Please design the upright member that stiffens a truck's deck on each side of the drive wheel. Datum: y from the nose, z from the floor; its inner face is 145 mm off the centre line.

It carries the deck, underside at z 280. A 50 mm square cross beam ends on its inner face at y 400, z 40 to 90, and brings 9.5 kN down from the lift cylinder. The skirt's inside is at y 9 in front, from z 40 to 216. A shelf at z 208 to 216 joins the outer face as far as y 285.

The steered drive sweeps a 138 mm radius about y 180 on the centre line. Behind, a 51 mm tube travels at y 470. After joining, boring bars must pass crosswise at y 310, z 160 and at y 400, z 112 (20 mm bore). The wheel bolts, on an 80 mm circle about y 180, z 115, need a spanner. Dry indoor use; 400 a year.

This is a flat job: force comes in at the beam and leaves along the deck. I cut it from 12 mm S355 plate by laser and weld it in. The inner face at 145 leaves 7 mm to the turning drive.

It fills the height from z 40 to the deck at 280 and runs from the skirt to y 432, which is 7 mm past the beam and 12 short of the moving tube. The front edge steps back to y 30 above the skirt.

One window, 250 × 95 with 25 mm corners, spans y 85 to 335 and z 90 to 185. It gives way to the bar at y 310 and to the wheel bolts, which can be turned into it. Above and below it 95 and 50 mm of plate remain, so 9.5 kN makes a mean shear of 9,500 / (145 × 12) = 5.5 MPa. The second bar gets a 26 mm hole, 6 more than the bore it cuts.

The part in FreeCAD (millimetres):

```python
"""Web, drawn flat: x here is the brief's y, y is the brief's z, and z runs through the plate's thickness."""

import math
import FreeCAD as App
import Part
from FreeCAD import Vector

PLATE = 12
SKIRT_Z0, SKIRT_Z1, SKIRT_T = 40, 216, 6
NOSE_FLAT = 80
NOSE_R = 900
DECK_Z0 = 280
WEB_X = 145
WEB_END = 432
ACCESS_D = 26
WEB_WINDOW = (250, 95, 210, 137.5)
BEAM = 50
LUG_RISE = 22
CYLINDER_Y = 400
FOOT_PIN_Z = SKIRT_Z0 + BEAM + LUG_RISE


def slab(width, height, thickness, radius, x=0, y=0):
    box = Part.makeBox(width, height, thickness, Vector(x - width / 2, y - height / 2, 0))
    corners = [e for e in box.Edges if e.BoundBox.ZLength > thickness / 2]
    return box.makeFillet(radius, corners)


def make_web():
    inner = NOSE_R - SKIRT_T
    front = NOSE_R - math.sqrt(inner ** 2 - (WEB_X + PLATE - NOSE_FLAT) ** 2)
    corners = [
        (front, SKIRT_Z0),
        (WEB_END, SKIRT_Z0),
        (WEB_END, DECK_Z0),
        (30, DECK_Z0),
        (30, SKIRT_Z1 + 14),
        (front, SKIRT_Z1 - 2),
    ]
    outline = Part.makePolygon([Vector(x, y, 0) for x, y in corners + corners[:1]])
    web = Part.Face(outline).extrude(Vector(0, 0, PLATE))
    window = slab(*WEB_WINDOW[:2], PLATE, 25, *WEB_WINDOW[2:])  # the wheel bolts are reached through it, and the front boring bar passes
    web = web.cut(window)
    hole = Part.makeCylinder(ACCESS_D / 2, PLATE + 2, Vector(CYLINDER_Y, FOOT_PIN_Z, -1))
    return web.cut(hole)


result = make_web()
Part.show(result)
```
